In a plotter's pen lift, 2,000 a year, this piece links the sliding pen holder to the belt that raises it, to its end stops, its spring and its home switch. It is clamped between a ball-rail block (20 mm wide, four M3 on 15 x 10 mm centred at (0, 16)) and the pen plate; z counts from the block's face away from the fixed lift plate, which lies at z = -10. A crimp sleeve of 4 x 8 mm on a 1.4 mm thick, 6 mm wide belt pushes up at (-4.8, 55.5), z = -5, with at most 20 N; the 5.5 mm heads of the stop screws, at (-15.5, 43.5) and (-15.5, 15), reach up to z = -7 and take 30 N after 3.5 mm of travel up or 11.5 mm down. The spring pulls down at x = -15.5, z = -4, and the switch lever waits above (15.5, 26).

Belt, stops, spring and switch all lie on the lift plate's side, so a flat web with bent-down tabs reaches them. The tabs need tight bends, 1 mm inside in 1.5 mm sheet. DC01 steel takes them; hardened aluminium could crack. It is laser cut, bent and blackened.

A fork at the top has a 1.9 mm gap: the belt passes, the sleeve doesn't. The belt can therefore lift the slide but never push it down. At 20 N the two prongs, 4.05 mm wide each, see 20 x 5.75 / 3.04 = 38 MPa.

The left lug is 8 mm high and meets both stops. It is loaded edgewise, so 30 N bends it with only 30 x 8.75 / 16 = 16 MPa, and twists the short strip that joins it to the web with about 50 MPa of shear. A 2 mm hole in it takes the spring's hook. The right lug works the switch. Both end 1 mm short of the lift plate, so the left one overlaps the stop heads by 2 mm.

CAD program (FreeCAD, mm):

```python
"""Belt bracket. Lies between guide block and pen plate. Its fork rests on the belt's crimp; one lug takes the pen spring and meets the stops, the other works the home switch."""

import math
import FreeCAD as App
import Part
from FreeCAD import Vector

CAP = {2: (3.8, 2, 1.5), 3: (5.5, 3, 2.5), 4: (7, 4, 3), 5: (8.5, 5, 4)}
CLEAR = {3: 3.4, 4: 4.5, 5: 5.5}
WHEEL_W = 9
LONG_SPACER_L = 12
PLATE_T = 3
BELT_PITCH = 2
BELT_BACK = 0.38
BELT_LAND = 0.25
TOOTH_H = 0.7
LIFT_TEETH = 16
LIFT_R = LIFT_TEETH * BELT_PITCH / (2 * math.pi)
LIFT_IN = WHEEL_W / 2 + LONG_SPACER_L
LIFT_OUT = LIFT_IN + PLATE_T
PEN_UP = 3.5
BLOCK_Y = 16
BLOCK_W = 20
BLOCK_H = 10
BLOCK_HOLES = (15, 10)
BRACKET_T, BRACKET_R, BRACKET_LEG, TAB_H = 1.5, 1, 10.5, 8
BRACKET_Z = LIFT_OUT + BLOCK_H
LIFT_BELT_X = (BELT_LAND + TOOTH_H - BELT_BACK) / 2 - LIFT_R
FORK_Y, FORK_W, FORK_GAP = 55.5, 10, 1.9  # underside, width and gap of the fork that the lift belt hangs through
STOP_X, STOP_TOP_Y = -15.5, 43.5  # two screw heads stop the bracket's lug
LUG_Y = STOP_TOP_Y - CAP[3][0] / 2 - PEN_UP - TAB_H / 2
TRIP_X, TRIP_Y = -STOP_X, 26  # a second lug works the pen's home switch
HOOK_HOLE, HOOK_DROP = 2, 1
SPRING_Z = LIFT_OUT + 6


def folded(corners, thickness, radius):
    """The section of a bent sheet whose middle runs through the three corners, with a square bend."""
    start, bend, end = corners
    along, down = (bend - start).normalize(), (end - bend).normalize()
    half = thickness / 2
    centre = bend + (down - along) * (radius + half)

    def arc_points(r):
        return [centre - down * r, centre + (along - down) * (r * math.sqrt(0.5)), centre + along * r]

    outer, inner = arc_points(radius + thickness), arc_points(radius)
    edges = [
        Part.LineSegment(start - down * half, outer[0]),
        Part.Arc(*outer),
        Part.LineSegment(outer[2], end + along * half),
        Part.LineSegment(end + along * half, end - along * half),
        Part.LineSegment(end - along * half, inner[2]),
        Part.Arc(*inner[::-1]),
        Part.LineSegment(inner[0], start + down * half),
        Part.LineSegment(start + down * half, start - down * half),
    ]
    return Part.Face(Part.Wire([edge.toShape() for edge in edges]))


def bracket_web():
    """The flat part of the belt bracket, up to where its lugs and its fork bend."""
    lug, wide, low, top = TRIP_X - BRACKET_T / 2 - BRACKET_R, BLOCK_W / 2 + 1, BLOCK_Y - BLOCK_W / 2, FORK_Y - BRACKET_R
    trip, stop = [[(wide, y - TAB_H / 2), (lug, y - TAB_H / 2), (lug, y + TAB_H / 2)] for y in (TRIP_Y, LUG_Y)]
    left, right = LIFT_BELT_X - FORK_W / 2, LIFT_BELT_X + FORK_W / 2
    return [(-wide, low), (wide, low), *trip, (wide, TRIP_Y + TAB_H / 2), (right, top - TAB_H), (right, top), (left, top), (left, LUG_Y + TAB_H / 2), *[(-x, y) for x, y in stop[::-1]]]


middle, tip, prong = BRACKET_T / 2, BRACKET_T - BRACKET_LEG, (FORK_W - FORK_GAP) / 2

points = [Vector(x, y, 0) for x, y in bracket_web()]
web = Part.Face(Part.makePolygon(points + points[:1])).extrude(Vector(0, 0, BRACKET_T))

bends = []
for x, y in ((STOP_X, LUG_Y), (TRIP_X, TRIP_Y)):
    low = y - TAB_H / 2
    corners = [Vector(x - math.copysign(2 * BRACKET_T, x), low, middle), Vector(x, low, middle), Vector(x, low, tip)]
    bends.append(folded(corners, BRACKET_T, BRACKET_R).extrude(Vector(0, TAB_H, 0)))
for side in (-1, 1):
    left = LIFT_BELT_X + side * (FORK_GAP + prong) / 2 - prong / 2
    corners = [Vector(left, FORK_Y - 2 * BRACKET_T, middle), Vector(left, FORK_Y + middle, middle), Vector(left, FORK_Y + middle, tip)]
    bends.append(folded(corners, BRACKET_T, BRACKET_R).extrude(Vector(prong, 0, 0)))
bracket = web.multiFuse(bends).removeSplitter()

holes = [
    Part.makeCylinder(CLEAR[3] / 2, BRACKET_T + 2, Vector(i * BLOCK_HOLES[0] / 2, BLOCK_Y + j * BLOCK_HOLES[1] / 2, -1))
    for i in (-1, 1)
    for j in (-1, 1)
]
holes.append(Part.makeCylinder(HOOK_HOLE / 2, BRACKET_T, Vector(STOP_X - BRACKET_T / 2, LUG_Y - HOOK_DROP, SPRING_Z - BRACKET_Z), Vector(1, 0, 0)))

result = bracket.cut(holes)
Part.show(result)
```
